- Fixed pivot for the linear actuator that swings a container stop on an airport dolly.
- It sits on the upright side of a 40 × 80 × 3 mm steel chassis tube. The flat of that side is 68 mm high.
- Datum: the pivot axis, square to that side and at its middle height.
- The actuator's eye is 20 mm wide and its middle plane lies 30 mm from the tube. It turns on a 12 mm shoulder screw with an M10 thread 16 mm long.
- The actuator points about 15° above level. From 46 mm along it, its gear case is deeper than the eye and reaches to 8 mm from the tube.
- Force 2,500 N, at most 3,000 N, along the actuator in both directions.
- Outdoors. 50 a year.

A 3 mm tube wall can't hold an M10 pivot screw, so the thread needs a thick pad that also spreads the load.

The pad is 20 mm thick. That puts the eye's middle at 30 mm and takes the 16 mm thread with 4 mm to spare, so the screw never touches the tube. The actuator's worst pull tips the pad with 3,000 N × 30 mm = 90 Nm, which the weld round a 70 × 64 mm foot passes into the wall.

The 64 mm height stays on the tube's 68 mm flat. The 70 mm length keeps the nearest corner about 42 mm from the pivot along the actuator, 4 mm short of the gear case.

It is a piece of S355 flat bar, sawn to length, drilled through and tapped. S355 welds to the chassis without preheating.

The part in CadQuery (millimetres):

```python
"""Actuator anchor."""

import cadquery as cq

ANCHOR_PAD = (70, 64, 20)
ACTUATOR_PIN = (12, 10, 16)

anchor = cq.Workplane("XY").box(*ANCHOR_PAD).faces(">Z").workplane().hole(ACTUATOR_PIN[1])

result = anchor
```
